- Holds up to 1.15 kg of meat while it cooks under a spring-loaded disc. Stands in water at 80 to 90 °C, then in a fridge; meets salt and dishwashers. The ham must slide out whole.
- Heights are from the underside of the base. The disc is 97.5 mm across and needs 1 to 1.5 mm of room all round, over its whole travel.
- The lid's underside stands at 169.7 mm when locked, and must be able to go down 1.2 mm before it meets the pot.
- The lid's skirt is 115 mm inside. Two opposite tabs, each 44° long, reach in to 108 mm diameter, with their upper faces 2.5 mm below the lid's underside. They go straight down, then turn clockwise to lock.
- Each tab's leading end drops 2 mm over 7 mm. A pocket 10.5 mm wide, centred 18 mm from that end, is there for a detent.
- The spring lifts the lid with 58 N; proof load 190 N. Floor load 75 N.
- 50,000 a year.

The pot must be watertight, smooth inside and able to hold a twist-on lid, so I draw it in one piece from 0.6 mm 304 stainless. At 50,000 a year the dies pay. It takes three draws with anneals between, then a restrike and a trim, and is brushed and passivated.

The bore is 100 mm, which gives the disc 1.25 mm all round. The floor's outer corner has a 6 mm radius for the draw.

The rim lies at 168.5 mm. It is 107 mm across at two gaps, so the tabs pass with 0.5 mm to spare, and 113 mm across at two wings, 1 mm clear of the skirt. Its edge is turned down 1.3 mm all round. The tabs bear on that edge, which puts the lid 1.2 mm above the rim.

The trim also leaves two round teeth, 0.8 mm high and 10 mm wide, for the pockets, and two stops that slope 2 in 7 like the tabs' ends. Turned further, the lid is drawn down on the rim and the twist ends.

CAD program (FreeCAD, mm):

```python
"""Pot."""

import math

import FreeCAD as App
import Part
from FreeCAD import Vector

BORE, POT_H, POT_CORNER_R = 100, 168.5, 6
POT_T, FLANGE_R = 0.6, 1.5  # wall, and its radius into the rim
LIP_DEPTH, LIP_R = 1.3, 1.2  # the rim's edge is turned down all round, and the tabs bear on it
GAP_D, WING_D, WING_W, WING_R = 107, 113, 79, 3  # the rim widens into two wings; the tabs pass between them
STOP_R, STOP_BACK = 0.8, 1.5  # at the middle of each wing the lip slopes down like the tab's ramp, and the twist ends tight
TOOTH_H, TOOTH_R, TOOTH_Y = 0.8, 16, 18  # the detent: a round tooth on the lip, met only at the end of the twist
LID_D = 117
RAMP_H = 2
RAMP_L = 7


def line(x1, y1, x2, y2):
    return Part.makeLine(Vector(x1, y1, 0), Vector(x2, y2, 0))


def arc(x, y, r, start, end):
    """An arc in the XY plane about (x, y), from one angle to another in degrees."""
    angles = [math.radians(a) for a in (start, (start + end) / 2, end)]
    return Part.Arc(*[Vector(x + r * math.cos(a), y + r * math.sin(a), 0) for a in angles]).toShape()


def rim_block(inset):
    """The room under the pot's rim, to the outer face of the lip or so far inside it."""
    side = WING_W / 2 - inset
    # centres of the roundings at the wing's corner and at its root
    corner_d, corner_y = WING_D / 2 - WING_R, WING_W / 2 - WING_R
    root_d, root_y = GAP_D / 2 + WING_R, WING_W / 2 + WING_R
    corner_x = math.sqrt(corner_d**2 - corner_y**2)
    root_x = math.sqrt(root_d**2 - root_y**2)
    corner_a = math.degrees(math.atan2(corner_y, corner_x))
    root_a = math.degrees(math.atan2(root_y, root_x))
    half = [
        arc(0, 0, WING_D / 2 - inset, -corner_a, corner_a),
        arc(corner_x, corner_y, WING_R - inset, corner_a, 90),
        line(corner_x, side, root_x, side),
        arc(root_x, root_y, WING_R + inset, 270, 180 + root_a),
        arc(0, 0, GAP_D / 2 - inset, root_a, 180 - root_a),
        arc(-root_x, root_y, WING_R + inset, 360 - root_a, 270),
        line(-root_x, side, -corner_x, side),
        arc(-corner_x, corner_y, WING_R - inset, 90, 180 - corner_a),
    ]
    outline = Part.Wire(half + [e.rotated(Vector(0, 0, 0), Vector(0, 0, 1), 180) for e in half])
    block = Part.Face(outline).extrude(Vector(0, 0, POT_H - inset))
    top_edges = [e for e in block.Edges if e.BoundBox.ZMin > 1]
    return block.makeFillet(LIP_R - inset, top_edges)


def pot_body():
    outer, inner = BORE / 2 + POT_T, BORE / 2
    flange_start = outer + FLANGE_R
    wall_top = POT_H - POT_T - FLANGE_R
    corner_x = outer - POT_CORNER_R
    profile = Part.Wire([
        line(0, 0, corner_x, 0),
        arc(corner_x, POT_CORNER_R, POT_CORNER_R, 270, 360),
        line(outer, POT_CORNER_R, outer, wall_top),
        arc(flange_start, wall_top, FLANGE_R, 180, 90),
        line(flange_start, POT_H - POT_T, flange_start, POT_H),
        arc(flange_start, wall_top, FLANGE_R + POT_T, 90, 180),
        line(inner, wall_top, inner, POT_CORNER_R),
        arc(corner_x, POT_CORNER_R, POT_CORNER_R - POT_T, 0, -90),
        line(corner_x, POT_T, 0, POT_T),
        line(0, POT_T, 0, 0),
    ])
    body = Part.Face(profile).revolve(Vector(0, 0, 0), Vector(0, 1, 0), 360)
    return body.rotated(Vector(0, 0, 0), Vector(1, 0, 0), 90)


def untrimmed_rim():
    opening = Part.makeCylinder(BORE / 2 + POT_T + FLANGE_R, 2 * POT_H)
    return rim_block(0).cut(rim_block(POT_T)).cut(opening)


def above_lip_edge():
    """What the trim leaves: all above the lip's edge with its two stops and teeth."""
    stop = LIP_DEPTH + RAMP_H * (RAMP_L + STOP_BACK) / RAMP_L
    tooth = Part.makeCylinder(
        TOOTH_R, LID_D, Vector(0, TOOTH_Y, TOOTH_R - LIP_DEPTH - TOOTH_H), Vector(1, 0, 0)
    )
    points = [(-LID_D, LID_D), (-LID_D, -LIP_DEPTH), (-STOP_BACK, -LIP_DEPTH), (-STOP_BACK, -stop),
              (RAMP_L, -LIP_DEPTH), (LID_D, -LIP_DEPTH), (LID_D, LID_D), (-LID_D, LID_D)]
    outline = Part.makePolygon([Vector(0, y, z) for y, z in points])
    half = Part.Face(outline).extrude(Vector(LID_D, 0, 0))
    stop_edges = [
        e for e in half.Edges
        if e.BoundBox.XLength > 1 and abs(e.CenterOfMass.y + STOP_BACK) < 1e-4
    ]
    half = half.makeFillet(STOP_R, stop_edges).fuse(tooth)
    both = half.fuse(half.rotated(Vector(0, 0, 0), Vector(0, 0, 1), 180)).removeSplitter()
    return both.translated(Vector(0, 0, POT_H))


result = untrimmed_rim().common(above_lip_edge()).fuse(pot_body()).removeSplitter()
Part.show(result)
```
